The body of a washed-down servo motor joins its two ends and takes heat from the stator. Sizes in mm, z from the motor's mounting face.
- Front shield: spigot 78.46 to z 41.5, stop at z 34.8, rim 87 across ending at z 33.
- Rear cover: spigot 81.7 stopping at z 187, rim 87 across from z 192.5; four M5 screws on a 72 circle, tips at z 149.
- Both seams 1 wide; each seal has a bead 85.4 outside that needs a pocket 0.8 deep.
- Steel stator 78.08 across, z 55 to 129.9, fitted from the front; 41 W, 7.4 N m, 100 K rise.
- Winding ends, with their insulators, 75.5 across behind it.
- Bearing carrier: spigot 64.03, plate 77 across seating at z 155. Four M3 rods on a 71 circle, 45° from the screws, clamp it with 2 kN each; nuts at z 159, socket 9 across.
- IP69K; 1,000 a year.

Hollow bar of 316 saves boring out a solid. The seats for shield, stator and carrier are bored in one chucking, so they share an axis, and the stator's seat is then ground to 78 mm. That gives 0.08 mm of grip. The tube outgrows the steel by 4e-6 x 78 x 100 = 0.03 mm when hot, and 0.05 mm remains to carry heat. The wall there is 4.5 mm.

Behind the stator the bore drops to 76.5 mm, a stop that still clears the winding. An 8 mm ledge, bored 64 mm, takes the carrier's pull and 6 mm of thread from each cover screw, so neither needs a hole through the outside. The socket is too wide for the 78 mm rear bore, so four 10 mm flutes are milled; 3 mm of wall stays behind them. Thin lips bored 85.4 mm at both ends hold the seals' beads.

CAD program (CadQuery, mm):

```python
"""Housing tube."""

import cadquery as cq

BODY_D = 87
LEAD_IN = 0.5
BREAK, TUBE_EDGE = 0.3, 0.2
TUBE_FROM, TUBE_TO = 34, 191.5
LIP_BORE = 85.4
LIP_H = 0.8
RING_SEAT_D = 82
FRONT_BORE, STATOR_D, SHOULDER_BORE, REAR_BORE = 78.5, 78, 76.5, 78  # the tube's steps; the stator goes in from the front
LEDGE_BORE, LEDGE_FROM, LEDGE_TO, UNDERCUT_W = 64, 147, 155, 6  # a ledge in the tube seats the carrier and takes the cover screws
SEAT_RELIEF_W = 2  # the wheel runs out in it
COVER_FROM = 187
SCREW_CIRCLE = 72  # four cover screws
TIE_CIRCLE = 71
TIE_ANGLE = 45
LEDGE_HOLE = 4.2
SPANNER_D = 10
SPANNER_FROM = 158
COVER_SCREW_D = 5
SHEET_T, SHEETS, STACK_FROM = 0.35, 214, 55
STACK_L = SHEETS * SHEET_T
STACK_TO = STACK_FROM + STACK_L
POTTING_FROM = 42.5
RELIEF_DEPTH = 0.2

TUBE_FRONT = [(LIP_BORE / 2, TUBE_FROM), (LIP_BORE / 2, TUBE_FROM + LIP_H), (FRONT_BORE / 2 + LEAD_IN, TUBE_FROM + LIP_H), (FRONT_BORE / 2, TUBE_FROM + LIP_H + LEAD_IN),
              (FRONT_BORE / 2, POTTING_FROM - 0.8), (STATOR_D / 2, POTTING_FROM), (STATOR_D / 2, STACK_TO), (SHOULDER_BORE / 2, STACK_TO), (SHOULDER_BORE / 2, LEDGE_FROM), (LEDGE_BORE / 2, LEDGE_FROM)]
TUBE_REAR = [(LIP_BORE / 2, TUBE_TO), (LIP_BORE / 2, TUBE_TO - LIP_H), (RING_SEAT_D / 2 + BREAK, TUBE_TO - LIP_H), (RING_SEAT_D / 2, TUBE_TO - LIP_H - BREAK), (RING_SEAT_D / 2, COVER_FROM),
             (REAR_BORE / 2 + TUBE_EDGE, COVER_FROM), (REAR_BORE / 2, COVER_FROM - TUBE_EDGE), (REAR_BORE / 2, LEDGE_TO), (LEDGE_BORE / 2 + LEAD_IN, LEDGE_TO), (LEDGE_BORE / 2, LEDGE_TO - LEAD_IN)]
TUBE_GROOVES = [(STATOR_D / 2 + RELIEF_DEPTH, STACK_TO - SEAT_RELIEF_W, STACK_TO), (STATOR_D / 2, LEDGE_FROM - UNDERCUT_W, LEDGE_FROM)]  # the wheel's run-out, and the taps'

tube = (
    cq.Workplane("XY", origin=(0, 0, TUBE_FROM))
    .circle(BODY_D / 2)
    .extrude(TUBE_TO - TUBE_FROM)
    .edges("%CIRCLE")
    .chamfer(TUBE_EDGE)
)
bore = (
    cq.Workplane("XZ")
    .polyline([(0, TUBE_FROM), *TUBE_FRONT, *TUBE_REAR[::-1], (0, TUBE_TO)])
    .close()
    .revolve(360, (0, 0, 0), (0, 1, 0))
)
tube = tube.cut(bore)
for radius, start, end in TUBE_GROOVES:
    tube = tube.cut(cq.Workplane("XY", origin=(0, 0, start)).circle(radius).extrude(end - start))

ledge = cq.Workplane("XY", origin=(0, 0, LEDGE_FROM))
tie_holes = ledge.polarArray(TIE_CIRCLE / 2, TIE_ANGLE, 360, 4).circle(LEDGE_HOLE / 2).extrude(LEDGE_TO - LEDGE_FROM)
screw_holes = (
    cq.Workplane("XY", origin=(0, 0, LEDGE_FROM))
    .polarArray(SCREW_CIRCLE / 2, 0, 360, 4)
    .circle(COVER_SCREW_D / 2)
    .extrude(LEDGE_TO - LEDGE_FROM)
)
spanner_clearance = (
    cq.Workplane("XY", origin=(0, 0, SPANNER_FROM))
    .polarArray(TIE_CIRCLE / 2, TIE_ANGLE, 360, 4)
    .circle(SPANNER_D / 2)
    .extrude(TUBE_TO - SPANNER_FROM)
)

result = tube.cut(tie_holes).cut(screw_holes).cut(spanner_clearance)
```
